- The moving plate of a spring-applied motor brake: springs push it onto a friction disc, a ring magnet pulls it back.
- All radii from the shaft axis. The magnet's inner pole runs from 19.5 to 32.5 mm, its outer pole from 51 to 64 mm. About 2.7 mWb passes from one to the other through this plate.
- Six springs of 205 N press on it at radius 57.5, every 60° from 0°.
- Three fixed posts, 9 mm thick, stand at radius 57.5, at 90°, 210° and 330°. They must take its torque, 23 N m, and let it slide.
- Friction ring on the other side: radius 42 to 52.
- The shaft through it is 36.8 mm thick.
- Stroke 0.2 mm new, up to 0.42 mm worn.
- 6,000 pieces a year.

This plate is a magnetic path first, so it is soft S235. It is stamped, and both faces are ground because the stroke is only 0.2 mm.

The flux is densest just outside the inner pole. With 7.6 mm of thickness it crosses 2π × 32.5 × 7.6 = 1,550 mm², which gives 1.7 T. At 6 mm it would be 2.2 T, beyond what mild steel carries well, and the magnet would lose pull.

The outside is 128 mm, to cover the whole outer pole. The 40 mm bore clears the shaft by 1.6 mm all round.

Three slots, 9.3 mm wide and open to the edge, straddle the posts with 0.15 mm a side. Each passes on 23 / (3 × 0.0575) = 133 N. They lie midway between springs, so every spring has solid plate under it.

The model, in FreeCAD:

```python
"""Armature."""

import FreeCAD as App
import Part
from FreeCAD import Vector

BRAKE_D = 128
BRAKE_R = 57.5
POST_ANGLE = 90
BRAKE_POST_D = 9
ARMATURE_T = 7.6
ARMATURE_BORE = 40

armature = Part.makeCylinder(BRAKE_D / 2, ARMATURE_T)
bore = Part.makeCylinder(ARMATURE_BORE / 2, ARMATURE_T)

# these take the torque to the posts
r = (BRAKE_POST_D + 0.3) / 2
p1 = Vector(BRAKE_R, r, 0)
p2 = Vector(BRAKE_R - r, 0, 0)
p3 = Vector(BRAKE_R, -r, 0)
p4 = Vector(BRAKE_R + 10, -r, 0)
p5 = Vector(BRAKE_R + 10, r, 0)
profile = Part.Wire([
    Part.Arc(p1, p2, p3).toShape(),
    Part.LineSegment(p3, p4).toShape(),
    Part.LineSegment(p4, p5).toShape(),
    Part.LineSegment(p5, p1).toShape(),
])
slot = Part.Face(profile).extrude(Vector(0, 0, ARMATURE_T))
slots = [slot.rotated(Vector(0, 0, 0), Vector(0, 0, 1), i * 120) for i in range(3)]

armature = armature.cut([bore] + slots)

result = armature.rotated(Vector(0, 0, 0), Vector(0, 0, 1), POST_ANGLE)
Part.show(result)
```
